Four of these carry a wafer boat astride a furnace beam; each is also a link in an electrode bar. Origin: midway between its two rods, halfway between the tabs it touches. y is up and z points to the boat's nearer side.

- Tab faces: z = ±12.15, each 38 mm wide, y = −10 to 23.
- Rods: 8 mm, along z, 21 mm apart, 310 N each.
- Beyond the outer tab, 2.3 mm thick, the next block continues the bar with its underside at y = −10.
- Standing surface: y = −72.
- Beam: its side is at z = 7.0 and its top 40 mm above the standing surface. It reaches inward past the block. Play here must stay under 1 mm.

The boat is lowered over the beam or slid along it. Each foot bears 36 N, and the beam may knock it outward with 50 N. Temperatures reach 600 °C. Make 4,000 a year.

Block and leg are one piece of milled graphite, so no joint between them has to carry the knock. The leg's inner face is at z = 7.55, 0.55 mm from the beam. It is straight for 43 mm and then arches into the block with a 19 mm radius, above the beam's top.

The leg is 12 mm thick and 33 mm wide between its edge chamfers. A 50 N knock at the sole gives at most 50 × 43 / (33 × 12² / 6) = 2.7 MPa where the arch begins, against 58 MPa.

The leg reaches 7.4 mm beyond the block. This shoulder bears under the tab and the next block, and stops the foot from tipping outward. A relief 0.5 mm deep and 4 mm high clears the tab's edge in that corner.

A 1 mm flare at the sole leads the leg down over the beam, and 2.5 mm chamfers lead it on lengthwise. The contact faces are ground to 24.3 mm.

The part in OpenSCAD (millimetres):

```openscad
// Foot block.

$fn = 96;
eps = 0.01;

PLATES = 21;
PLATE_T = 2.3;
GAP = 11;
PITCH = PLATE_T + GAP;
MIDDLE = floor(PLATES / 2);
BAR_W = 38;
BAR_H = 33;
ROD_SPAN = 21;
ROD_IN = 10;
BLOCK_L = 2 * GAP + PLATE_T;
FOOT_SPAN = 148.5;
SPAN_BAND = [-0.9, 0.1];
FOOT_BAY = 5;  // the plate that a foot block stands in line with
LEG_H = 62;
LEG_T = 12;
SOLE_W = 4;
SOLE_SLOPE = 35;
ARCH_R = 19;
LEG_LEAD = 2.5;
LEG_IN = (FOOT_SPAN + (SPAN_BAND[0] + SPAN_BAND[1]) / 2) / 2 - (MIDDLE - FOOT_BAY) * PITCH;
FLARE = 1;  // leads the legs down over the paddle
FLARE_H = 3;
RELIEF = 0.5;  // clears the edge of the tab that stands on the leg's shoulder
RELIEF_W = 4;
ROD_HOLE = 8.4;

top = BAR_H - ROD_IN;
under = -ROD_IN;
sole = -ROD_IN - LEG_H;
side = BLOCK_L / 2;
leg_out = LEG_IN + LEG_T;
arch = [under - ARCH_R, LEG_IN - ARCH_R];  // centre of the arch

module section() {
    polygon(concat(
        [
            [top, -side],
            [top, side],
            [under + RELIEF_W, side],
            [under + RELIEF_W, side - RELIEF],
            [under, side - RELIEF],
            [under, leg_out],
            [sole + (LEG_T - SOLE_W) * tan(SOLE_SLOPE), leg_out],
            [sole, LEG_IN + SOLE_W],
            [sole, LEG_IN + FLARE],
            [sole + FLARE_H, LEG_IN]
        ],
        [for (a = [90 : -360 / $fn : 0]) arch + ARCH_R * [cos(a), sin(a)]],
        [[under, -side]]
    ));
}

// chamfers the rim of the leg's inner face, the arch and the block's underside
module lead() {
    hull()
        for (p = [[0, 0], [-LEG_H, 0], [0, -BLOCK_L]])
            translate([arch[0] + p[0], arch[1] + p[1], BAR_W / 2 - LEG_LEAD - eps])
                cylinder(r1 = ARCH_R - eps, r2 = ARCH_R + LEG_LEAD + eps, h = LEG_LEAD + 2 * eps);
}

difference() {
    rotate([90, 0, 90])
        difference() {
            linear_extrude(BAR_W, center = true) section();
            lead();
            mirror([0, 0, 1]) lead();
        }
    for (x = [-ROD_SPAN / 2, ROD_SPAN / 2])
        translate([x, 0, 0])
            cylinder(d = ROD_HOLE, h = BLOCK_L + 2 * eps, center = true);
}
```
